- A robot's three battery cells come out through its floor. This piece closes that opening, and users take it off often with a hand key.
- Datum: centre of the opening, on the floor's underside; y across the robot, mm.
- Opening: 60.4 in x, 96 in y, corner radius 2.
- Threads for it in the floor: M3 at x 0, y ±55.
- Neighbouring screw heads, 5.7 across, stand under the floor at x ±36, y 49 and -35.
- The ground is 24 below; 15 must stay clear.
- Load: a foam pad 56 x 50 on its upper face presses on the cells. They weigh 147 g and knock with 3 g, which is 4.3 N.
- 300 a year, dry floors.

A flat plate is enough: the cells knock it with 4.3 N through soft foam, and its screws carry that. It is laser-cut from 1.5 mm 5052-H32 and powder-coated, with no bends.

The plate laps the opening by 2.3 mm all round. That makes it 65 mm wide, and leaves 0.65 mm to the neighbouring screw heads, so it can't lap further there. At each end a tab 16 mm wide reaches out to the M3 thread, which lies beyond the lap. Two 3.4 mm holes take the screws. Two are enough to hold the pad's pressure, and quick to undo.

All corners are rounded to 4 mm, because users handle the plate often. With a button head under it, the plate takes about 3.2 mm of the 24 mm to the ground. The inner face stays plain, so the pad can be glued on.

The part in build123d (millimetres):

```python
"""Hatch. Closes the cells' opening in the floor. Origin: on the plate's lower face; the brief's datum lies at x 0, y -7, z 1.5."""

from build123d import *

SHEET = 1.5
M3_CLEAR = 3.4
BAY_Y, HATCH_OPENING = -7, (60.4, 96)  # uncovers the cells and the main fuse
CELL_BOARD_HOLES = (48, 110)
HATCH_LAP, HATCH_TAB_W = 2.3, 16
HATCH_SCREWS = [(0, BAY_Y + side * CELL_BOARD_HOLES[1] / 2) for side in (-1, 1)]

with BuildPart() as hatch:
    with BuildSketch() as outline:
        with Locations((0, BAY_Y)):
            Rectangle(*(size + 2 * HATCH_LAP for size in HATCH_OPENING))
            Rectangle(HATCH_TAB_W, CELL_BOARD_HOLES[1] + 12)
        fillet(outline.vertices(), 4)
        with Locations(HATCH_SCREWS):
            Circle(M3_CLEAR / 2, mode=Mode.SUBTRACT)
    extrude(amount=SHEET)

result = hatch.part
```
